- The back panel closes the sound box of a classical guitar and lies against the player's body.
- The body's outline is symmetrical. Each half, from the neck end: a straight 34 mm from the centre line, then tangent arcs (radius/turn): 160/19°, 83/69°, 180/24°, 66/56° reversed, 495/12°, 170/37°, 113/61°, 300/14°, then straight to the centre. That makes 508 long and 393 wide.
- An edging strip 1.5 mm thick runs round the outline, outside the panel.
- The panel is glued to a 5 mm wide ledge all round, to a block at each end, and to three cross bars 115, 250 and 380 mm from the neck end.
- Humidity swings between 30 and 70%; it must neither crack nor pull away.
- The closed box can't be trimmed or lacquered.
- 5,000 a year, for a cheap instrument.

The panel is 390 mm across at its widest, and dry air is its main enemy. Solid wood would shrink by 3 to 4 mm over that width while the frame held its edge. Mahogany-faced plywood hardly moves, so the panel can be flat, in one piece and without a centre seam.

It is 2.5 mm thick throughout. The three bars break the length into short spans, so the sheet needs no thicker zones of its own.

The edge follows the body's outline 1.5 mm inside, which leaves the edging its full thickness. A router cuts it from sheet on a vacuum table with a 6 mm cutter. The only inward curve is the waist, far wider than the cutter. Because nothing can be trimmed later, this cut is the final size. The outside is lacquered before gluing, with the glue faces masked.

The part in CadQuery (millimetres):

```python
"""Back."""

from math import copysign, cos, radians, sin
import cadquery as cq

BOUTS = [(160, 19), (83, 69), (180, 24), (66, -56), (495, 12), (170, 37), (113, 61), (300, 14)]  # radius and turn, neck to tail
NECK_FLAT = 34
PANEL_T = 2.5  # laminated, so top and back don't shrink in dry air and are built flat
BINDING_T = 1.5


def half_outline(inset):
    """The treble half of the body's outline, from the neck to the tail, closed along the centreline."""
    x, y, heading = NECK_FLAT, -inset, 0
    line = cq.Workplane("XY").moveTo(0, y).lineTo(x, y)
    for radius, turn in BOUTS:
        r = copysign(radius, turn) - inset
        a, mid, b = (radians(heading + turn * t) for t in (0, 0.5, 1))
        middle = (x + r * (sin(mid) - sin(a)), y + r * (cos(mid) - cos(a)))
        x, y = x + r * (sin(b) - sin(a)), y + r * (cos(b) - cos(a))
        line = line.threePointArc(middle, (x, y))
        heading += turn
    return line.lineTo(0, y).close()


back = half_outline(BINDING_T).extrude(PANEL_T).mirror("YZ", union=True)

result = back
```
